This piece joins a clip-on sight's connector to an eyepiece barrel and carries the neck strap. Datum: the plane where the connector's lugs seat; rearward is positive.

- Connector: 48.4 mm body reaching +5 mm; five lugs 53.8 mm across, 32° wide at the tip, 40° at the root. They must not turn.
- Locking collar: 60 mm outside, rear face at +5.3 mm, female M55 × 0.75 thread from −2.7 to +0.6 mm, then a 55.2 mm bore to +2.3 mm that rubs on a 1 mm O-ring.
- Collar stop: M3 screw, 4 mm head, 2 mm dog at 28.1 mm radius reaching +3.6 mm; 142 N sideways.
- Barrel: male M33 × 0.5 from +13.3 mm, shoulder at +18.3 mm. Keep 26 mm clear for light.
- Strap: two opposite 12 mm webbing ends, 100 N each, outside the collar; 85 mm overall at most.

Outdoor use, 500 a year.

The strap load goes through this piece and the collar, not the barrel. I turn it from 6061-T6 on both sides, mill the outline, eyes and recesses, then tumble and anodise it.

Five recesses 3.8 mm deep hold the lugs. Behind them a 15° lead-in guides the connector into a 48.5 mm bore. The O-ring's groove floor is 53.5 mm, which squeezes the cord 15%.

The plate is 3 mm thick. Each strap slot is 15.5 × 4 mm and starts at 31.2 mm radius, clear of the collar. The bar outside it is 1.8 mm wide and sees 50 × 4.75/1.56 = about 150 MPa at 100 N, against a yield of 275.

The stop screw's hole reaches 29.6 mm radius, which would leave 0.4 mm to a 60 mm rim. A bump 1.8 mm high gives it 2.2 mm. Next to the plate the spigot is necked to 53 mm, because the dog would otherwise cut into it.

CAD program (CadQuery, mm):

```python
"""Mount flange. z = 0 is the spigot's front end and z rises rearward; the brief's datum, the lugs' seat, is at z = 3.8."""

from math import cos, radians, sin
import cadquery as cq

EDGE, SEAM = 0.3, 0.2  # edge breaks
RELIEF = 1.3
OVER = 0.2
CORD = 1
CORD_GROOVE_W = 1.3
DRAG_SQUEEZE = 0.15
TABS, PILOT_D, TAB_D, GAP_D = 5, 48.5, 48.8, 54
GAP_MOUTH = 21
GAP_R = 2.2
LOCK_D = 55
LOCK_LEAD = 0.75
LUG_T = 4.4
LOCKED = 180 / TABS  # degrees the collar turns until its five tabs clamp nominal lugs from the front
BUMP_ANGLE = -90  # midway between the strap eyes
STOP_SCREW_D = 3
STOP_SCREW_AT = 28.1
DOG_L = 2.5
COLLAR_D = 60
COLLAR_L = 11.5
COLLAR_GAP = 0.3
TAB_T = 1.7
COLLAR_BORE = LOCK_D + OVER
RECESS_DEPTH, SPIGOT_BORE = 3.8, 50  # the connector's lugs lie in the recesses and cannot turn
RECESS_D, RECESS_FLOOR = 57, 14.5  # the recesses run out through the spigot
LEAD_IN_D, LEAD_IN_L = 49.3, 1.5  # 15 degrees, into the pilot bore
FLANGE_AT = TAB_T + LUG_T + LOCK_LEAD * LOCKED / 360 - RECESS_DEPTH
PLATE_Z, PLATE_T = COLLAR_L + COLLAR_GAP - FLANGE_AT, 3
FLOOR_Z, MOUTH_D = 10.1, 28.5
HUB_D, FLANGE_L = 38, 22.1
HUB_BLEND = 2
EYE_W, EYE_REACH, EYE_R, EYE_ROOT_R = 19, 37, 3.5, 3.5  # strap eyes
STRAP_L, STRAP_W, STRAP_R, STRAP_AT = 15.5, 4, 1.8, 33.2
BUMP_R, BUMP_H, BUMP_BLEND = 6, 1.8, 4  # the bump beside the stop screw
JOINT_D, JOINT_L = 33, 5  # thread between flange and barrel
JOINT_Z = FLANGE_L - JOINT_L - 0.5
DRAG_GROOVE = (COLLAR_BORE - 2 * (1 - DRAG_SQUEEZE) * CORD, RECESS_DEPTH + 0.8, CORD_GROOVE_W)
FLANGE_NECK = (53, PLATE_Z - DOG_L - SEAM, DOG_L + SEAM)  # room for the stop screw
FLANGE_RELIEF = (JOINT_D + OVER, JOINT_Z, RELIEF)
SPIGOT_OUT = [(LOCK_D - 1, 0), (LOCK_D, 0.5), (LOCK_D, PLATE_Z)]
HUB_OUT = [(LOCK_D, PLATE_Z + PLATE_T), (HUB_D, PLATE_Z + PLATE_T, HUB_BLEND), (HUB_D, FLANGE_L - EDGE),
           (HUB_D - 2 * EDGE, FLANGE_L)]
FLANGE_FRONT_IN = [(SPIGOT_BORE, 0), (SPIGOT_BORE, RECESS_DEPTH), (LEAD_IN_D, RECESS_DEPTH),
                   (PILOT_D, RECESS_DEPTH + LEAD_IN_L), (PILOT_D, FLOOR_Z), (MOUTH_D + 2 * EDGE, FLOOR_Z),
                   (MOUTH_D, FLOOR_Z + EDGE)]
FLANGE_REAR_IN = [(MOUTH_D, JOINT_Z), (JOINT_D, JOINT_Z), (JOINT_D, FLANGE_L - SEAM), (JOINT_D + 2 * SEAM, FLANGE_L)]


def polar(r, angle):
    return r * cos(radians(angle)), r * sin(radians(angle))


def section(outside, inside, grooves=(), inner_grooves=()):
    """Half section of a turned piece, less its grooves."""
    points = [(d / 2, z) for d, z, *_ in outside + inside[::-1]]
    half = cq.Sketch().polygon(points + points[:1])
    for d, z, blend in (p for p in outside if len(p) == 3):
        half = half.vertices(cq.selectors.NearestToPointSelector((d / 2, z, 0))).fillet(blend).reset()
    for middle, cuts in ((0.75, grooves), (0.25, inner_grooves)):
        for d, z, width in cuts:
            half = half.push([(middle * d, z + width / 2)]).rect(d / 2, width, mode="s").reset()
    return half


def bayonet(d, half_angle, depth):
    """What is milled out for the lugs: five recesses out to diameter d, joined by a round opening."""
    lobes = cq.Workplane("XY").moveTo(*polar(TAB_D / 2, -GAP_MOUTH))
    for a in range(0, 360, 360 // TABS):
        lobes = (
            lobes.lineTo(*polar(d / 2, a - half_angle))
            .threePointArc(polar(d / 2, a), polar(d / 2, a + half_angle))
            .lineTo(*polar(TAB_D / 2, a + GAP_MOUTH))
            .threePointArc(polar(TAB_D / 2, a + 180 / TABS), polar(TAB_D / 2, a + 360 / TABS - GAP_MOUTH))
        )
    return lobes.close().extrude(depth).edges("|Z").fillet(GAP_R)


def plate_blank():
    """The flange's plate with two strap eyes and the bump."""
    base = cq.Workplane("XY", origin=(0, 0, PLATE_Z))
    eyes = base.rect(2 * EYE_REACH, EYE_W).extrude(PLATE_T).edges("|Z").fillet(EYE_R)
    bump = base.center(*polar(COLLAR_D / 2 + BUMP_H - BUMP_R, BUMP_ANGLE)).circle(BUMP_R).extrude(PLATE_T)
    roots = cq.selectors.BoxSelector((-COLLAR_D / 2, -EYE_W, 0), (COLLAR_D / 2, EYE_W, FLANGE_L))
    return (
        base.circle(COLLAR_D / 2).extrude(PLATE_T)
        .union(eyes)
        .edges("|Z").edges(roots).fillet(EYE_ROOT_R)
        .union(bump)
        .edges("|Z").edges("<Y").fillet(BUMP_BLEND)
    )


def strap_slots():
    return (
        cq.Workplane("XY", origin=(0, 0, PLATE_Z - 1))
        .pushPoints([(STRAP_AT, 0), (-STRAP_AT, 0)])
        .rect(STRAP_W, STRAP_L)
        .extrude(PLATE_T + 2)
        .edges("|Z").fillet(STRAP_R)
    )


plate = plate_blank().cut(strap_slots()).faces("|Z").edges().chamfer(SEAM)
plate = plate.cut(cq.Workplane("XY").circle(GAP_D / 2).extrude(FLANGE_L))

turned = (
    cq.Workplane("XZ")
    .placeSketch(section(SPIGOT_OUT + HUB_OUT, FLANGE_FRONT_IN + FLANGE_REAR_IN, [DRAG_GROOVE, FLANGE_NECK],
                         [FLANGE_RELIEF]))
    .revolve(360, (0, 0, 0), (0, 1, 0))
)

stop_screw_hole = (
    cq.Workplane("XY", origin=(0, 0, PLATE_Z + PLATE_T))
    .center(*polar(STOP_SCREW_AT, BUMP_ANGLE))
    .circle(STOP_SCREW_D / 2)
    .extrude(PLATE_T + 1, both=True)
)

result = plate.union(turned).cut(bayonet(RECESS_D, RECESS_FLOOR, RECESS_DEPTH)).cut(stop_screw_hole)
```
